Please design the lower of two crossed levers in a pair of hand pliers. Take the pivot as origin, with y towards the handle and the tool open.

- Pivot: a steel rivet with a 6.02 mm body entering 1.2 mm from the joint face, held fast here, then a 5.47 mm tail spread flush in the outer face.
- Linkage pins, 5.47 mm, free to turn: (-14.34, -20.48) and (14.34, 20.48).
- Grip sleeves, 4.53 mm, located by another plate: (30, 34) and (53, 97.5).
- Spring hook, 1.4 mm wire: (24.5, 25.5).

The lever shares a 5.52 mm gap with a 2.66 mm layer and must slide freely. It swings 17.3° inwards to shut. The grip, from y = 36 back, must then still be 9 mm from the centre plane. End the handle before y = 130.

Worst load, shut: 400 N from the hand 100 mm behind the pivot, 3,060 N on the front pin and 1,380 N on the rear one, all towards -x. Damp workshop; 1,200 a year.

The pivot section decides the material. The front pin puts 3,060 N × 23.8 mm = 73 N m into it. With 14.8 mm of depth and 2.66 mm of thickness, less the hole, that is roughly 800 MPa. Stainless 420 at 48 HRC yields near 1,250 MPa and stands the damp.

The blank is laser cut, drilled in one jig, hardened, ground to 2.66 mm and in the pivot holes, and tumbled. That thickness leaves 0.2 mm free in the gap.

Both pin holes are 5.5 mm, 25 mm from the pivot on one straight line. The centre has a 5.5 mm bore, a 6 mm seat 1.2 mm deep that grips the rivet's body, and a 7.5 mm countersink on the outer face for its tail.

The sleeve holes are 4.7 mm, so the other plate does the locating. The spring hole is 1.8 mm. The handle is cranked outwards, which keeps the grip over 10 mm from the centre plane when shut. It ends at y = 118.

The model, in CadQuery:

```python
"""Lower lever."""

from math import cos, radians, sin
import cadquery as cq

PIN_RADIUS = 25  # centre rivet to front pin and to rear pin
OPEN_ANGLE = 35  # line of the pins to the tool's axis
SHEET = 2.66  # the lever is ground to it after hardening
BORE = 5.5
PIN_X = PIN_RADIUS * sin(radians(OPEN_ANGLE))
PIN_Y = PIN_RADIUS * cos(radians(OPEN_ANGLE))
HANDLE_END = 118
GRIP = [(31.5, 23, 0), (45.5, 43, 75), (58, 83, 150), (59, HANDLE_END, 4.5), (49.5, HANDLE_END, 4.5),
        (45.5, 80, 150), (31, 48, 80), (22.5, 36, 0)]
HANDLE = [(29, 21, 10), *GRIP, (17.5, 28.5, 8), (9.5, 26, 6.5)]
LEVER = [*HANDLE, (5, 13.5, 20), (-13, -2, 35), (-23.5, -23.5, 6.5), (-11, -29.5, 6.5), (-2, -11, 25), (15, 1, 35)]
SCREWS = [(30, 34), (53, 97.5)]
SLEEVE_HOLE = 4.7
SPRING_HOLE, SPRING_AT = 1.8, (24.5, 25.5)
RIVET_SEAT = 6
RIVET_SEAT_DEEP = 1.2
RIVET_SINK = 7.5


def outline(corners):
    points = [corner[:2] for corner in corners]
    shape = cq.Sketch().polygon([*points, points[0]])
    for x, y, radius in corners:
        if radius:
            shape = shape.vertices(cq.selectors.NearestToPointSelector((x, y, 0))).fillet(radius).reset()
    return shape


lever = (
    cq.Workplane("XY")
    .placeSketch(outline(LEVER))
    .extrude(SHEET)
    .faces(">Z")
    .workplane(origin=(0, 0, 0))
    .pushPoints([(PIN_X, PIN_Y), (-PIN_X, -PIN_Y)])
    .hole(BORE)
    .pushPoints(SCREWS)
    .hole(SLEEVE_HOLE)
    .pushPoints([SPRING_AT])
    .hole(SPRING_HOLE)
    .pushPoints([(0, 0)])
    .cboreHole(BORE, RIVET_SEAT, RIVET_SEAT_DEEP)
)

result = (
    lever.faces("<Z")
    .workplane(origin=(0, 0, 0))
    .pushPoints([(0, 0)])
    .cskHole(BORE, RIVET_SINK, 90)
)
```
